Each drive wheel of a floor robot needs an axle, 200,000 a year in all. Lengths count from the outer face of the outer bearing, inward positive. Two sintered bronze bushes, bore 5.04 mm, lie at 0 to 4 mm and 19.6 to 23.6 mm. Outside, an ABS wheel hub, moulded to suit the axle, occupies −9.2 to −1.4 mm and is held by an M2 screw in the axle's end. Between the bushes, a nylon gear, also moulded to suit, sits at 15.2 to 19.4 mm. The axle passes 0.25 N·m from gear to hub in both directions, and the wheel loads it with 8 N at −10 mm. Floors may be damp, and the bushes must also keep the axle in place endways.

The gear's short seat decides the shape. With a flat on a 5 mm shaft, 0.25 N·m would press on the nylon's edge with about 50 MPa, which is about the yield of damp nylon. I therefore make the middle 7.5 mm thick, with a flat 2.7 mm from the axis, which brings this down to 30 MPa.

The thick part runs from 4.2 to 19.4 mm. Its shoulders stand 0.2 mm off each bush and hold the axle endways without clips. The gear slides on from the inner end and stops where its flat ends.

Outside, the 5 mm journal carries a flat 1.5 mm from the axis for the hub, and an M2 thread 5.5 mm deep. Bending at the end of that flat is 8 N × 9 mm / 8.5 mm³ = 8 MPa, which is slight.

Stainless steel 303 cuts freely and resists the damp. The axle is turned from both ends, then the two flats are milled.

The part in build123d (millimetres):

```python
"""Axle."""

import math
from build123d import *

def tan(a):
    return math.tan(math.radians(a))


ADD, CUT = Mode.ADD, Mode.SUBTRACT
ON_Z = (Align.CENTER, Align.CENTER, Align.MIN)
MIDDLE = [(0, 0)]
thin = 1.6
draft_usual = 1
draft_least = 0.6
output_face = 3.6
level = 3.8
end_play = 0.2
wheel_stages = 3
wheel_x = 110
case_x = 100
axle_d, axle_body_d, axle_flat, axle_gear_flat, axle_thread = 5, 7.5, 1.5, 2.7, 5.5
bush_l = 4
axle_z0 = case_x - wheel_x + thin / 2
axle_z1, axle_z2 = bush_l + end_play, level * (wheel_stages + 1) + output_face + 0.6
axle_z3, axle_seat_z, axle_hub_z = axle_z2 + bush_l - 0.1, level * (wheel_stages + 1), -1.4


def drafted(outline, z0, z1, angle=draft_usual):
    """A solid from z0 to z1 that has this outline at z1, and grows toward z0 by the draft."""
    face = outline.face()
    solid = Solid.extrude(face.moved(Pos(0, 0, z1)), (0, 0, z0 - z1))
    if not angle:
        return solid
    sides = [f for f in solid.faces() if abs(f.normal_at().Z) < 0.5]
    return solid.draft(sides, Plane((0, 0, z1), z_dir=(0, 0, z1 - z0)), angle)


def at(spots):
    return Locations(*[Location((s[0], s[1], 0), s[2] if len(s) > 2 else 0) for s in spots])


def oblong(w, l, r=0, x=0, y=0):
    with BuildSketch(mode=Mode.PRIVATE) as outline:
        with Locations((x, y)):
            if 2 * r >= min(w, l):
                SlotOverall(max(w, l), min(w, l), rotation=90 * (l > w))
            else:
                RectangleRounded(w, l, r) if r else Rectangle(w, l)
    return outline.sketch


def boss(spots, z0, z1, d, mode=ADD, angle=draft_least):
    """Round bosses, pins or cored holes from z0 to z1, d across at z1."""
    radii = (d / 2 + abs(z1 - z0) * tan(angle), d / 2)
    with Locations(*[(s[0], s[1], min(z0, z1)) for s in spots]):
        if angle:
            Cone(*(radii if z1 > z0 else radii[::-1]), abs(z1 - z0), align=ON_Z, mode=mode)
        else:
            Cylinder(d / 2, abs(z1 - z0), align=ON_Z, mode=mode)


def hole(spots, z0, z1, d, lead=0, mode=CUT):
    """Straight holes, with a lead-in at z0."""
    boss(spots, z0, z1, d, mode, 0)
    if lead:
        boss(spots, z0, z0 + math.copysign(lead + 0.1, z1 - z0), d - 0.2, mode, 45)


def pad(spots, z0, z1, w, l, r=0, mode=ADD, angle=draft_least):
    """Pads, ribs or pockets from z0 to z1, w by l at z1."""
    solid = drafted(oblong(w, l, r), z0, z1, angle)
    with at(spots):
        add(solid, mode=mode)


def section(points, rounds=None, plane=Plane.XZ):
    """A closed profile; rounds gives the radius at numbered corners."""
    with BuildSketch(plane, mode=Mode.PRIVATE) as profile:
        with BuildLine():
            Polyline(*points, close=True)
        make_face()
        for k, r in (rounds or {}).items():
            fillet(profile.vertices().sort_by_distance(points[k])[0], r)
    return profile.sketch


def turned(points, rounds=None, mode=ADD):
    revolve(section(points, rounds), Axis.Z, mode=mode)


with BuildPart() as axle:
    turned([(0, axle_z0), (axle_d / 2 - 0.3, axle_z0), (axle_d / 2, axle_z0 + 0.3), (axle_d / 2, axle_z1), (axle_body_d / 2 - 0.3, axle_z1), (axle_body_d / 2, axle_z1 + 0.3),
            (axle_body_d / 2, axle_z2 - 0.3), (axle_body_d / 2 - 0.3, axle_z2), (axle_d / 2, axle_z2), (axle_d / 2, axle_z3 - 0.3), (axle_d / 2 - 0.3, axle_z3), (0, axle_z3)])
    pad([(axle_flat + 2, 0)], axle_z0, axle_hub_z + 0.4, 4, 8, 0, CUT, 0)
    pad([(axle_gear_flat + 2, 0)], axle_seat_z, axle_z2, 4, 8, 0, CUT, 0)
    hole(MIDDLE, axle_z0, axle_z0 + axle_thread, 2)  # M2
    turned([(0, axle_z0), (0.8, axle_z0), (0.8, axle_z0 + axle_thread + 1.5), (0, axle_z0 + axle_thread + 1.5 + 0.8 / tan(59))], mode=CUT)

result = axle.part
```
